Connects the air cylinder of a tape feeder to the pin that works its feed levers. Datum: the axis of the lever pin.
- Lever pin: 3.95 mm diameter. The space on it for this part is at most 1.7 mm thick.
- Cylinder end: a clevis with a 3 mm pin, parallel to the first and 28.2 mm away. Its slot is 2 mm wide and ends 4.5 mm behind the pin. The piston rod screws into the clevis and is turned there to set the end of the feed.
- The middle of the clevis slot lies 3.95 mm lower than the middle of the space on the lever pin.
- Load: 57 N of push from the piston, and a lighter push from the levers on the way back.
- Motion: 13.6 mm stroke, up to five times a second, while the link rocks by a few degrees.
- Quantity: 3,000 a year.

The two pins are at different levels, so a flat strip will not do. A 1.5 mm strip of stainless 304 is laser-cut and joggled by two 30° bends, with an inside radius of one thickness.

The strip is 7 mm wide. The offset turns 57 N into 57 × 3.95 = 225 N·mm. Shared by both ends, that is about 43 MPa in the full strip and 100 MPa beside the 4 mm hole, which 304 carries.

The lever-pin hole is reamed to 4 mm, a close fit that wears slowly where the levers swing at every stroke. The clevis hole is 3.2 mm for a 3 mm pin, so that the link can tilt on it and still take the lever pin if the bends leave the two holes slightly out of parallel. The link is pushed both ways, so each pin stays on one side of its hole and the play costs no motion. For the same reason the play does not take up the length error of two bends, which shifts the end of the feed. That is set right by turning the piston rod in the clevis. The rounded ends clear the back of the slot as the link rocks.

CAD program (build123d, mm):

```python
"""Drive link. Joggled from its space on the lever pin down to the clevis slot."""

from math import atan2, degrees
from build123d import *

STRIP = 1.5
O = Vector(0, 0)


def polar(radius, angle, about=O):
    return about + Vector(radius, 0).rotate(Axis.Z, angle)


def heading(a, b):
    return degrees(atan2(b.Y - a.Y, b.X - a.X))


PAWL_Z = -4.8
LEVER = Vector(125, 45)
LEVER_PIN = polar(17, -68, LEVER)
AXIS_Y, AXIS_Z = 31, -8
CLEVIS_PIN = Vector(159.5, AXIS_Y)


def outline(*corners, about=O):
    """A polygon of (x, y), (x, y, radius) or (point, radius) corners, with its origin at about."""
    corners = [(c[0].X, c[0].Y, c[1]) if isinstance(c, tuple) and isinstance(c[0], Vector) else (*c, 0)[:3] for c in corners]
    corners = [(Vector(x, y) - about, radius) for x, y, radius in corners]
    with BuildSketch() as sketch:
        Polygon(*[point for point, _ in corners], align=None)
        for point, radius in corners:
            if radius:
                fillet(sketch.vertices().sort_by_distance(point)[0], radius)
    return sketch.sketch


def drill(diameter, *points, about=O):
    """Through holes along z."""
    with Locations(*[Vector(point) - about for point in points]):
        Hole(diameter / 2)


def flange(plane, a, b, thickness, angle, shape):
    """Bends a flange, inside radius one thickness, off the edge a-b of the sheet that lies on plane to the right of a-b.

    shape is its length, or a sketch with x along a-b and y outward. Returns the flange's plane.
    """
    a, b = Vector(a), Vector(b)
    width = (b - a).length
    edge = Plane(plane.location * Pos(a) * Rot(0, 0, heading(a, b)))
    centre = 2 * thickness if angle > 0 else -thickness
    section = edge.location * Rot(90, 0, 0) * outline((0, 0), (width, 0), (width, thickness), (0, thickness))
    revolve(section, Axis(edge.from_local_coords((0, 0, centre)), edge.x_dir * angle), abs(angle))
    bent = Plane(edge.location * Pos(0, 0, centre) * Rot(angle, 0, 0) * Pos(0, 0, -centre))
    if isinstance(shape, (int, float)):
        shape = outline((0, 0), (width, 0), (width, shape), (0, shape))
    extrude(bent.location * shape, thickness)
    return bent


length, first, angle = (CLEVIS_PIN - LEVER_PIN).length, 11, 30
slope = polar(1, angle)
drop = PAWL_Z + STRIP / 2 - AXIS_Z
ramp = (drop - 3 * STRIP * (1 - slope.X)) / slope.Y
rest = length - first - 3 * STRIP * slope.Y - ramp * slope.X + 3.5
with BuildPart() as link:
    extrude(outline((-3.5, -3.5, 3.4), (first, -3.5), (first, 3.5), (-3.5, 3.5, 3.4)), STRIP)
    sloping = flange(Plane.XY, (first, 3.5), (first, -3.5), STRIP, -angle, ramp)
    flange(sloping, (0, ramp), (7, ramp), STRIP, angle, outline((0, 0), (7, 0), (7, rest, 3.4), (0, rest, 3.4)))
    drill(4, O)
    drill(3.2, (length, 0))

result = link.part
```
